Design the left front panel of a demolition machine's hood. It sheds rubble from the hydraulic valves behind it. Datum: the rear face of the machine's upright front plate, the machine's mid-plane, and the deck's top; sizes in mm.

- Inner edge: 112 from the mid-plane, where the arm's slot begins.
- Outer edge: welded to the hood's side sheet. That sheet's inner face is 357 from the mid-plane up to a height of 362, then leans in by 65 over the next 198.
- The side sheet's front edge rises from (0 back, 210 up) to (154, 362) and on to (309, 560).
- Top edge: welded to the hood's roof, into which the side sheet folds. The roof's underside is 557 up.
- The front plate has a screw hole for M6 at 170 from the mid-plane, 177 up. Only its front is accessible.
- A work lamp's guard, 130 wide, is welded on 235 from the mid-plane.
- The hood is lifted off by hand, with gloves. A rubber trim covers the edge of each front grip and takes 3 from the opening on every side.
- 150 a year.

One sheet can follow the whole front edge of the side panel, so this is a single blank of 3 mm DC01, cut by laser and bent twice. Separate panels would put a welded seam across the face that rubble hits. DC01 bends cleanly, and 3 mm gives the lamp guard something to be welded to.

- **Bends:** about 7° where the steep upper slope meets the lower one, and about 45° where the lower slope turns down. Both folds also stiffen the panel.
- **Lip:** the last panel hangs 58 mm down behind the front plate. It carries an 8.7 mm hole for an M6 clinch nut, because nobody can hold a nut behind it.
- **Outer edge:** it tapers with the leaning side sheet and stays just inside it for welding.
- **Grip:** a 120 x 42 mm opening with 12 mm corners, of which the rubber trim leaves 114 x 36 mm. Four fingers in work gloves are about 100 mm wide, so an opening of 90 x 32 mm, with 84 x 26 mm left, would be some 16 mm too narrow for a full grip. The trim's designer is asked for 305 mm of it at each front grip. The grip lies low on the slope, 250 mm from the mid-plane, near the hood's front corner.
- **Flap:** small rubble could drop through the grip onto the valves, so a flap of 5 mm rubber, 140 x 76 mm, closes it from behind. It is riveted on along the lower edge, and fingers push its upper end in. Three 4.8 mm blind rivets clamp it between two steel strips of 140 x 12 x 2 mm. The strip next to the panel is as thick as the trim's lip, so the flap lies flat on both. The model has the 5 mm rivet holes; flap and strips are separate pieces.

The model, in CadQuery:

```python
"""Left front panel of the hood. X runs to the rear, Y to the right and Z up from the ground; the brief's datum is at x = -371, y = 0, z = 458."""

import math
import cadquery as cq

BEND_RADIUS = 4  # inside
CLINCH_HOLE = 8.7
NOSE_X = -371
HOOD_T = 3
HOOD_Y = 360
HOOD_TOP_Y = 295
HOOD_CREASE = 820
HOOD_TOP = 1018
NOSE_TOP = 668
CREASE_X = -217
BROW_X = -62
SLOT_Y = 112
NOSE_SCREW = (-170, 635)
GRIP = (120, 42, 12)  # length, width, corner radius
FRONT_GRIP = (-335, 250)
FLAP_RIVETS = [(x, 35) for x in (-55, 0, 55)]  # from the grip's middle; y runs down the slope


def hood_y(z):
    """Half the hood's width at a height above its crease."""
    return HOOD_Y + (HOOD_TOP_Y - HOOD_Y) * (z - HOOD_CREASE) / (HOOD_TOP - HOOD_CREASE)


def brow_x(z):
    return CREASE_X + (BROW_X - CREASE_X) * (z - HOOD_CREASE) / (HOOD_TOP - HOOD_CREASE)


def nose_z(x):
    return NOSE_TOP + (HOOD_CREASE - NOSE_TOP) * (x - NOSE_X) / (CREASE_X - NOSE_X)


def fold(panels, low, thickness):
    """Bent sheet. A panel's rows (x, z, high) are points of its section and the sheet's far edge there; the metal lies left of the way."""
    headings = [math.atan2(p[-1][1] - p[0][1], p[-1][0] - p[0][0]) for p in panels]
    angles = [0] + [b - a for a, b in zip(headings, headings[1:])] + [0]
    setbacks = [(BEND_RADIUS + thickness * (a > 0)) * math.tan(abs(a) / 2) for a in angles]
    pieces = []
    for n, (rows, heading) in enumerate(zip(panels, headings)):
        x0, z0, _ = rows[0]
        runs = [math.hypot(x - x0, z - z0) for x, z, _ in rows]
        runs[0], runs[-1] = setbacks[n], runs[-1] - setbacks[n + 1]
        face = cq.Plane((x0, 0, z0), (0, -1, 0), (-math.sin(heading), 0, math.cos(heading)))
        edge = [(low, runs[0])] + [(row[2], s) for row, s in zip(rows, runs)] + [(low, runs[-1])]
        pieces.append(cq.Workplane(face).polyline(edge).close().extrude(thickness))

        angle = angles[n + 1]
        if angle:
            end = cq.Plane(face.toWorldCoords((0, runs[-1], 0)), face.xDir, -face.yDir)
            centre = BEND_RADIUS + thickness if angle > 0 else -BEND_RADIUS
            pieces.append(
                cq.Workplane(end)
                .moveTo(low, 0)
                .rect(rows[-1][2] - low, thickness, centered=False)
                .revolve(math.degrees(abs(angle)), (0, centre), (math.copysign(1, angle), centre))
            )
    sheet = pieces[0]
    for piece in pieces[1:]:
        sheet = sheet.union(piece)
    return sheet


inside, top, shoulder = HOOD_Y - HOOD_T, HOOD_TOP - HOOD_T, HOOD_TOP - 10
rows = [
    (brow_x(top), top, HOOD_TOP_Y - 6),
    (brow_x(shoulder), shoulder, hood_y(shoulder) - 3.5),
    (CREASE_X, HOOD_CREASE, inside - 0.5),
    (NOSE_X, NOSE_TOP, inside),
    (NOSE_X, 610, inside),
]
front = fold([rows[:3], rows[2:4], rows[3:]], SLOT_Y, HOOD_T)

front_grip = cq.Plane(
    (FRONT_GRIP[0], -FRONT_GRIP[1], nose_z(FRONT_GRIP[0])),
    (0, 1, 0),
    (NOSE_TOP - HOOD_CREASE, 0, CREASE_X - NOSE_X),
)
length, width, corner = GRIP
grip = (
    cq.Workplane(front_grip)
    .workplane(offset=-5)
    .placeSketch(cq.Sketch().rect(length, width).vertices().fillet(corner))
    .extrude(6)
)
# for the rubber flap behind the grip
rivets = cq.Workplane(front_grip).workplane(offset=-5).pushPoints(FLAP_RIVETS).circle(5 / 2).extrude(6)
screw = cq.Workplane("YZ").workplane(offset=NOSE_X).center(*NOSE_SCREW).circle(CLINCH_HOLE / 2).extrude(HOOD_T)

result = front.cut(grip).cut(rivets).cut(screw)
```
